Air, nitrogen, vacuum and water enter a wafer scrubber at its open lower back, through unions in this panel.

- It stands on a frame rail 31.75 deep, which has M5 threads on its centre line at x -55 and 55. x is positive to the right as seen from the machine's front; heights count from the rail's top.
- Unions with M22 threads, at x and height: air 50, 250; water 0, 250; nitrogen -50, 250; vacuum -50, 200.
- Places for five further lines.
- Inside, an air filter with two M4 threads, 20 apart and level, centred at x 30, height 110.
- Someone may pull on a building tube with 100 N at height 250. The panel may give, but must not stay bent.
- Two pump rails limit its foot to x -85 to 129.
- Visible, and wiped with alcohol and water.
- 40 a year.

A pull on a tube sets the thickness. 100 N at 250 high puts 25 N m into the fold at the foot. In sheet 3.04 thick and 150 wide that is 25 000 / 231 mm³ = 108 MPa, and the panel springs back. At 1.52 it would be 433 MPa, about twice what 304 bears before it stays bent.

So it is an L of 3.04 stainless, 290 high, laser cut and folded once. Grained 304 needs no paint, which spanners would chip.

The foot runs 12 inward of its screws and lies on the rail. The upright's outer face is flush with the rail's.

The four union holes are 22.4 for M22 threads. Neighbours are 50 apart, which leaves about 20 between nuts 30 across their corners, room for a spanner. Five 16 holes wait for further lines, and two 4.5 holes hold the air filter from outside.

The model, in FreeCAD:

```python
"""Bulkhead."""

import math

import FreeCAD as App
import Part
from FreeCAD import Vector


def about(size, middle=0):
    return middle - size / 2, middle + size / 2


def grid(us, vs):
    return [(u, v) for u in us for v in vs]


def row(first, pitch, count):
    return [first + pitch * n for n in range(count)]


STRIP = 3.04
TUBE = 31.75
CLEAR = {3: 3.4, 4: 4.5, 5: 5.5, 6: 6.6, 8: 9}
LARGE_BUSH = 22
BUSH_PLAY = 0.4
UNIT_SCREWS = grid(about(20), [0])  # two M4 in the back of the air filter
BULKHEAD = (150, 290)
BULKHEAD_SCREWS = about(110)
INLETS, AIR_SET_AT = {"air": (50, 250), "nitrogen": (-50, 250), "vacuum": (-50, 200), "water": (0, 250)}, (30, 110)
SPARE_INLETS = [*grid((0, 50), [200]), *grid([-50], row(50, 50, 3))]


def folded(front, back, height, width, t):
    """An L of sheet with its foot on z = 0, bent at one thickness."""
    x = -width / 2
    y, z = back - 2 * t, 2 * t  # centre of the bend

    def at(radius, angle):
        a = math.radians(angle)
        return Vector(x, y + radius * math.cos(a), z + radius * math.sin(a))

    outer = [at(2 * t, angle) for angle in (-90, -45, 0)]
    inner = [at(t, angle) for angle in (0, -45, -90)]
    top = [Vector(x, back, height), Vector(x, back - t, height)]
    toe = [Vector(x, front, t), Vector(x, front, 0)]
    section = Part.Wire([
        Part.makeLine(toe[1], outer[0]),
        Part.Arc(*outer).toShape(),
        Part.makeLine(outer[2], top[0]),
        Part.makeLine(top[0], top[1]),
        Part.makeLine(top[1], inner[0]),
        Part.Arc(*inner).toShape(),
        Part.makeLine(inner[2], toe[0]),
        Part.makeLine(toe[0], toe[1]),
    ])
    return Part.Face(section).extrude(Vector(width, 0, 0))


def drill(shape, d, span, centres, axis="Z"):
    depth = span[1] - span[0]
    if axis == "Y":
        holes = [Part.makeCylinder(d / 2, depth, Vector(u, span[0], v), Vector(0, 1, 0)) for u, v in centres]
    else:
        holes = [Part.makeCylinder(d / 2, depth, Vector(u, v, span[0])) for u, v in centres]
    return shape.cut(holes)


def shifted(points, by):
    return [(u + by[0], v + by[1]) for u, v in points]


back = (TUBE / 2 - STRIP, TUBE / 2)
part = folded(-12, TUBE / 2, BULKHEAD[1], BULKHEAD[0], STRIP)
part = drill(part, CLEAR[5], (0, STRIP), grid(BULKHEAD_SCREWS, [0]))
part = drill(part, LARGE_BUSH + BUSH_PLAY, back, INLETS.values(), "Y")
part = drill(part, 16, back, SPARE_INLETS, "Y")
part = drill(part, CLEAR[4], back, shifted(UNIT_SCREWS, AIR_SET_AT), "Y")

result = part
Part.show(result)
```
